A planetary reducer with its servo must be carried in line with a shaft bearing, so that the coupling between them runs true; twenty carriers a year. Two 15 mm thick side cheeks stand out from the bearing's beam, centred 57.5 mm either side of the axis, and this part closes their outer ends, with a 6 mm dowel on the axis's level in each cheek and M8 screws 30 mm above and below it that run back into the beam. The reducer has an 80 mm pilot and four M6 threads on a 100 mm circle, delivers up to 120 N m, and hangs out with its motor at a moment of about 10 N m; a lid passes 48 mm above the axis.

Alignment decides this part. It is a plate milled from 6061, 134 x 96 x 15 mm, with an 80.05 mm bore for the reducer's pilot. Two dowel holes, reamed to 6.02 mm, fix it on the cheeks. They are finished while a mandrel holds this bore and the bearing's seat in line, so sideways errors in the cheeks don't reach the coupling. The dowels can't cure a tilt: cheeks that differ by 0.05 mm in length would lean the plate by 0.05 / 115 rad, or 0.025°, so both are milled to length in one clamping.

The dowels stand 115 mm apart, and the peak torque loads each with 120 / 0.115 = 1,040 N. Four M8 screws pass through 9 mm holes and clamp plate and cheeks to the beam together, which also takes the motor's overhang.

The height of 96 mm ends at the lid's underside and leaves 8 mm of metal above and below the bore. The reducer's four M6 screws go in from the coupling's side, since the threads are in the reducer. The plate is anodised.

The model, in FreeCAD:

```python
"""Case end. The origin is on the axis, at the cheeks' ends; y points up, and z away from the beam."""

import math
import FreeCAD as App
import Part
from FreeCAD import Vector

CLEARANCE = {6: 6.6, 8: 9}
PLAY = 0.05  # on the diameter, between the reducer's pilot and its bore
DOWEL_SLIP = 6.02
REDUCER_PILOT, REDUCER_CIRCLE, REDUCER_SCREW = 80, 100, 6
CASE_W, CASE_H, CASE_T = 130, 96, 15


def pair(half, middle=0):
    return (middle - half, middle + half)


def grid(xs, ys):
    """Every point of the given x and y values."""
    return [(x, y) for x in xs for y in ys]


def plate(length, width, thickness, corner):
    """A plate from z = 0 up, with round corners."""
    box = Part.makeBox(length, width, thickness, Vector(-length / 2, -width / 2, 0))
    return box.makeFillet(corner, [e for e in box.Edges if e.BoundBox.ZLength > thickness / 2])


def holes(d, points):
    """Cylinders right through the plate, at each of the points."""
    return [Part.makeCylinder(d / 2, CASE_T + 2, Vector(x, y, -1)) for x, y in points]


cheeks = pair((CASE_W - CASE_T) / 2)
servo_holes = pair(round(REDUCER_CIRCLE / math.sqrt(8), 1))

end = plate(CASE_W + 4, CASE_H, CASE_T, 2)
cuts = holes(REDUCER_PILOT + PLAY, [(0, 0)])
cuts += holes(CLEARANCE[8], grid(cheeks, pair(30)))
cuts += holes(CLEARANCE[REDUCER_SCREW], grid(servo_holes, servo_holes))
cuts += holes(DOWEL_SLIP, grid(cheeks, (0,)))

result = end.cut(cuts)
Part.show(result)
```
